- Carries a robot's wrist, and the motor that tilts it, from the forearm-roll joint.
- Datum: the joint's face, 116 mm across, and its axis. It has a 66 mm spigot 3 mm high, eight M5 threads on a 100 mm circle at 30° and 60° either side of level, and a 5 mm dowel at the top of that circle.
- The tilt axis crosses 499 mm ahead. The wrist is 74 mm wide and 93 mm round; swung 130° it reaches 81 mm behind that axis within 48 mm above or below the joint's axis, and up to 91 mm beyond that.
- One side takes a 70 mm reducer with a cap on eight M3, 78 mm circle, the first 22.5° off level, seated 55 mm from the middle. The other takes a 72 × 9 mm bearing, 45 to 54 mm from the middle.
- The motor, 40 mm square and 95 mm long, lies across, 349 mm ahead. Its plate sits on the reducer's side, 50 mm from the middle, on four M4, 26 mm apart lengthwise and 58 mm in height. A block that tensions its belt sits on the same level, 40 mm behind the motor's axis, on two M4 one above the other, 18 mm apart.
- Each side has a cover, seated 55 mm from the middle on eight M4: two level with the joint's axis, 169 and 541 mm ahead, and six 42 mm above and below it, 257, 355 and 453 mm ahead.
- The bearing's side also holds cable parts on M3: a plug 429 mm ahead and a tie saddle 387 mm ahead, both 15 mm below the joint's axis, and a case on two screws, 39.5 mm above and below the tilt axis.
- A 4 mm pin, which sets the wrist's zero, enters through the reducer's side, 41 mm behind the tilt axis.
- Four cables pass through from the joint.
- Peak loads at the joint: 610 N m bending, 98 N m twist.
- 300 a year.

Mass here loads every joint behind it, so the forearm is A356, sand-cast round a core and then milled.

The rear is a tube, 84 mm outside with 6 mm walls. Its section modulus is 26,800 mm³, so 610 N m gives 23 MPa even without its four ribs. Ahead it widens to a box 110 mm wide and 96 mm high, which takes the 95 mm motor lying across. Windows on both sides give access.

The fork's gap is 78 mm at its narrowest, 2 mm clear of the wrist on each side. It starts at least 86 mm behind the tilt axis, and the forearm is only 48 mm high to each side there, so the wrist's 81 mm sweep clears it. Both cheeks are bored in one clamping: behind the bearing seat the far bore is 70.6 mm, so the boring head passes on to the 70 mm seat.

The root flange is 11 mm thick under its eight screws, which sit between the ribs, on seats milled into its front face. Twist asks only 98 / (8 × 0.05) = 245 N of friction from each. Bending asks more, and most when the forearm is rolled so that one screw is straight above the axis: the screws then lie 50, 43.3, 25 and 0 mm from the middle line, two at each distance on either side of it or on it, so the outermost is pulled with 610,000 × 50 / (2 × 50² + 2 × 43.3² + 2 × 25²) = 3,050 N. Even a class 8.8 M5 is tightened to about 7,000 N, so the joint holds.

CAD program (CadQuery, mm):

```python
"""Forearm. x runs ahead along the joint's axis and z is up; the joint's face is at x = 146, and the reducer's side is -y. J5 is the wrist's tilt."""

import math
import cadquery as cq

FOREARM_LENGTH = 645  # from the origin to the tilt axis
DRAFT = 1.2  # degrees on cast walls
LEAD_IN = 0.5
WRIST_ZERO_PIN = 4
PITCH = {3: 0.5, 4: 0.7}
CLEARANCE = {5: 5.5}


def polar(radius, angle, centre=(0, 0)):
    return centre[0] + radius * math.cos(math.radians(angle)), centre[1] + radius * math.sin(math.radians(angle))


def circle_of(count, pitch_circle, start=0, centre=(0, 0)):
    return [polar(pitch_circle / 2, start + 360 * k / count, centre) for k in range(count)]


def corners_of(du, dv, centre=(0, 0)):
    return [(centre[0] + a * du / 2, centre[1] + b * dv / 2) for a, b in ((-1, -1), (1, -1), (1, 1), (-1, 1))]


def core_drill(thread):
    return round(thread - PITCH[thread] + 0.01, 1)


def drafted(x0, x1, half_width, height, edge=0):
    """A cast body: the outline holds at z = 0 and narrows away from it; edge rounds the rims at top and bottom."""
    half = (
        cq.Workplane("XY")
        .center((x0 + x1) / 2, 0)
        .rect(x1 - x0, 2 * half_width)
        .extrude(height, taper=DRAFT)
    )
    if edge:
        half = half.faces(">Z").edges().fillet(edge)
    return half.mirror("XY", union=True)


def cavity(x0, x1, half_height, y0, y1, back, front):
    """A room across the arm, with the radii of its back and front corners."""
    return (
        cq.Workplane("XY")
        .box(x1 - x0, y1 - y0, 2 * half_height, centered=False)
        .translate((x0, y0, -half_height))
        .edges("|Y and <X").fillet(back)
        .edges("|Y and >X").fillet(front)
    )


def sink_in(face, spots, profile):
    """A round form of (diameter, depth) in a face at each spot."""
    form = (
        cq.Workplane("XZ")
        .polyline([(0, 0), *[(d / 2, -depth) for d, depth in profile]])
        .close()
        .revolve(360, (0, 0, 0), (0, 1, 0))
        .val()
    )
    return face.pushPoints(spots).eachpoint(lambda at: form.moved(at), True)


def tapped(face, spots, thread, depth):
    drill, bottom = core_drill(thread), depth + 3 * PITCH[thread]
    return sink_in(face, spots, [(thread, 0), (thread, depth), (drill, depth), (drill, bottom), (0, bottom + 0.3 * drill)])


BLOCK_LENGTH = 12
BLOCK_PITCH = 18
JACK_GAP = 3
FORE_PLUG = (FOREARM_LENGTH - 77, -15)
FORE_PLUG_SCREW = (FORE_PLUG[0] + 7, FORE_PLUG[1])
FORE_SADDLE = (FORE_PLUG[0] - 35, FORE_PLUG[1])
ROOT_D = 116
ROOT_SEAT = 146
ROOT_FRONT = 157
ROOT_PILOT = 66
ROOT_SPOTS = [polar(50, side + a) for side in (0, 180) for a in (-60, -30, 30, 60)]
ROOT_DOWEL = [(0, 50)]
J5_CENTRE = (FOREARM_LENGTH, 0)
J5_CASE_D = 70
CAP_CIRCLE = (8, 78, 22.5)
J5_MOTOR_X = FOREARM_LENGTH - 150  # sets a T5-425 belt
J5_PLATE_SEAT, J5_TAB = -50, 31
J5_PLATE_SPOTS = corners_of(26, 58, (J5_MOTOR_X, 0))
J5_BLOCK_X = J5_MOTOR_X - J5_TAB - JACK_GAP - BLOCK_LENGTH / 2
J5_BEARING, J5_BEARING_Y = (55, 72, 9), 45  # 6811: tight on the support ring, and free to slide in the fork
J5_ZERO = (-41, 0)  # from the axis
COIL_EAR_CIRCLE = 79
FORE_R, FORE_HALF, FORE_WALL, FORK_HALF = 48, 55, 6, 39
FORE_BOX_X, FORK_X = FOREARM_LENGTH - 288, FOREARM_LENGTH - 86
FORE_TUBE_D, FORE_RIB, LUG_R = 84, 16, 62
SIDE_RIB, SIDE_RIB_Y = 18, 53
COVER_SCREW_R = 42
COVER_MIDDLE, COVER_HALF = (FORE_BOX_X + FOREARM_LENGTH) / 2, (FOREARM_LENGTH - FORE_BOX_X) / 2
COVER_SPOTS = [(-COVER_HALF - COVER_SCREW_R, 0), (COVER_HALF + COVER_SCREW_R, 0), *[(x, side * COVER_SCREW_R) for x in (-98, 0, 98) for side in (-1, 1)]]
FORE_COVER_SPOTS = [(COVER_MIDDLE + u, v) for u, v in COVER_SPOTS]
SEAT_PATH, SEAT_CUTTER = 64.5, 40  # screw seats on the root flange's front face: the arcs' radius and width
SEAT_ARCS = [(side + 29, side + 61) for side in range(0, 360, 90)]

# root flange
flange = (
    cq.Workplane("YZ", origin=(ROOT_SEAT, 0, 0))
    .circle(ROOT_D / 2)
    .extrude(ROOT_FRONT + 4 - ROOT_SEAT)
    .intersect(drafted(0, ROOT_FRONT + 3, 70, 70))
)
tube = cq.Workplane("YZ", origin=(ROOT_FRONT, 0, 0)).circle(FORE_TUBE_D / 2).extrude(FORE_BOX_X - ROOT_FRONT)

forearm = (
    cq.Workplane("XZ", origin=(0, FORE_HALF, 0))
    .center(COVER_MIDDLE, 0)
    .slot2D(2 * COVER_HALF + 2 * FORE_R, 2 * FORE_R)
    .extrude(2 * FORE_HALF)
    .union(flange)
    .union(tube)
    .edges(cq.selectors.BoxSelector((ROOT_FRONT - 5, -45, -45), (ROOT_FRONT + 5, 45, 45), boundingbox=True))
    .fillet(3)
    .edges(cq.selectors.BoxSelector((FORE_BOX_X - FORE_R - 5, -45, -45), (FORE_BOX_X - 10, 45, 45), boundingbox=True))
    .fillet(6)
)

# a rib on each side
forearm = forearm.union(drafted(ROOT_FRONT - 2, FORE_BOX_X - FORE_R + 8, SIDE_RIB_Y, SIDE_RIB / 2, edge=2))

# a rib above and below, each with a lug on the flange
rib_outline = [
    (ROOT_SEAT, -LUG_R),
    (ROOT_FRONT + 4, -LUG_R),
    (ROOT_FRONT + 7, -56),
    (FORE_BOX_X - 10, 2 - FORE_R),
    (FORE_BOX_X - 10, FORE_R - 2),
    (ROOT_FRONT + 7, 56),
    (ROOT_FRONT + 4, LUG_R),
    (ROOT_SEAT, LUG_R),
]
ribs = (
    cq.Workplane("XZ", origin=(0, 20, 0))
    .polyline(rib_outline)
    .close()
    .extrude(40)
    .edges("|Y").filter(lambda e: abs(e.Center().x - ROOT_FRONT - 4) < 0.1).fillet(4)
    .edges("|Y").filter(lambda e: abs(e.Center().x - ROOT_FRONT - 7) < 0.1).fillet(2)
    .intersect(drafted(ROOT_SEAT - 6, FORE_BOX_X, FORE_RIB / 2, 70))
)
forearm = forearm.union(ribs)

# the fork's gap
gap = (
    cq.Workplane("XY", origin=((FORK_X - 1 + 800) / 2, 0, -FORE_R))
    .placeSketch(cq.Sketch().rect(800 - FORK_X + 1, 2 * (FORK_HALF + 1)).vertices().fillet(6))
    .extrude(FORE_R, taper=DRAFT)
)
forearm = forearm.cut(gap).cut(gap.mirror("XY"))

# Cable way and motor room, with the windows under the covers.
inner = FORE_R - FORE_WALL
cable_way = (
    cq.Workplane("XY")
    .polyline([
        (ROOT_SEAT - 5, 0),
        (ROOT_SEAT - 5, ROOT_PILOT / 2 - 3),
        (ROOT_FRONT, ROOT_PILOT / 2 - 3),
        (ROOT_FRONT + 14, FORE_TUBE_D / 2 - FORE_WALL),
        (FORE_BOX_X, FORE_TUBE_D / 2 - FORE_WALL),
        (FORE_BOX_X, 0),
    ])
    .close()
    .revolve(360, (0, 0, 0), (1, 0, 0))
)
forearm = (
    forearm
    .cut(cavity(FORE_BOX_X - inner, FORK_X - 8, inner, -42, 42, inner - 1, 6))
    .cut(cable_way)
    .cut(cavity(FORE_BOX_X - 35, J5_MOTOR_X + 27, 35, 40, FORE_HALF + 4, 34, 8))
    .cut(cavity(FORE_BOX_X - 35, J5_MOTOR_X - 68, 35, -FORE_HALF - 4, -40, 34, 8))
    .cut(cavity(J5_MOTOR_X - 31, J5_MOTOR_X + 25, 23.5, -FORE_HALF - 4, J5_PLATE_SEAT + 10, 5, 5))
)

# near side
near = cq.Workplane("XZ", origin=(0, -FORE_HALF, 0))
plate_seat = cq.Workplane("XZ", origin=(0, J5_PLATE_SEAT, 0))
cheek = FORE_HALF - FORK_HALF + 1
block_spots = [(J5_BLOCK_X, -BLOCK_PITCH / 2), (J5_BLOCK_X, BLOCK_PITCH / 2)]
forearm = (
    forearm
    .cut(sink_in(near, [J5_CENTRE], [(J5_CASE_D + 2 * LEAD_IN, 0), (J5_CASE_D, LEAD_IN), (J5_CASE_D, cheek), (0, cheek)]))
    .cut(tapped(near, circle_of(*CAP_CIRCLE, J5_CENTRE), 3, 10))
    .cut(cavity(J5_MOTOR_X - 62, J5_MOTOR_X + 32, 37, J5_PLATE_SEAT - 10, J5_PLATE_SEAT, 9, 9))
    .cut(plate_seat.pushPoints(J5_PLATE_SPOTS + block_spots).circle(4 / 2).extrude(-9))
    .cut(tapped(near, FORE_COVER_SPOTS, 4, 8))
    .cut(near.pushPoints([(FOREARM_LENGTH + J5_ZERO[0], J5_ZERO[1])]).circle(WRIST_ZERO_PIN / 2).extrude(FORK_HALF - FORE_HALF))
)

# far side; the sketch plane's y points down
far = cq.Workplane(cq.Plane(origin=(0, FORE_HALF, 0), xDir=(1, 0, 0), normal=(0, 1, 0)))
bearing_depth = FORE_HALF - J5_BEARING_Y + 0.5
far_bore = [
    (J5_BEARING[1] + 2 * LEAD_IN, 0),
    (J5_BEARING[1], LEAD_IN),
    (J5_BEARING[1], bearing_depth),
    (J5_CASE_D + 0.6, bearing_depth),  # the boring head passes on to the near cheek
    (J5_CASE_D + 0.6, cheek),
    (0, cheek),
]
far_screws = [FORE_PLUG_SCREW, FORE_SADDLE, *circle_of(2, COIL_EAR_CIRCLE, 90, J5_CENTRE)]
forearm = (
    forearm
    .cut(sink_in(far, [J5_CENTRE], far_bore))
    .cut(tapped(far, [(x, -z) for x, z in FORE_COVER_SPOTS], 4, 8))
    .cut(tapped(far, [(x, -z) for x, z in far_screws], 3, 8))
)

# root
root = cq.Workplane(cq.Plane(origin=(ROOT_SEAT, 0, 0), xDir=(0, -1, 0), normal=(-1, 0, 0)))
forearm = (
    forearm
    .cut(sink_in(root, [(0, 0)], [(ROOT_PILOT + 2 * LEAD_IN, 0), (ROOT_PILOT, LEAD_IN), (ROOT_PILOT, 4), (0, 4)]))
    .cut(root.pushPoints(ROOT_SPOTS).circle(CLEARANCE[5] / 2).extrude(-16))
    .cut(sink_in(root, ROOT_DOWEL, [(5, 0), (5, 6.5), (4.8, 6.5), (4.8, 8.5), (0, 8.5 + 0.3 * 4.8)]))
)

# screw seats
seat_inner, seat_outer = SEAT_PATH - SEAT_CUTTER / 2, SEAT_PATH + SEAT_CUTTER / 2
for start, end in SEAT_ARCS:
    middle = (start + end) / 2
    seat = (
        cq.Workplane("YZ", origin=(ROOT_FRONT, 0, 0))
        .moveTo(*polar(seat_inner, start))
        .threePointArc(polar(seat_inner, middle), polar(seat_inner, end))
        .threePointArc(polar(SEAT_CUTTER / 2, end + 90, polar(SEAT_PATH, end)), polar(seat_outer, end))
        .threePointArc(polar(seat_outer, middle), polar(seat_outer, start))
        .threePointArc(polar(SEAT_CUTTER / 2, start - 90, polar(SEAT_PATH, start)), polar(seat_inner, start))
        .close()
        .extrude(6)
    )
    forearm = forearm.cut(seat)

result = forearm
```
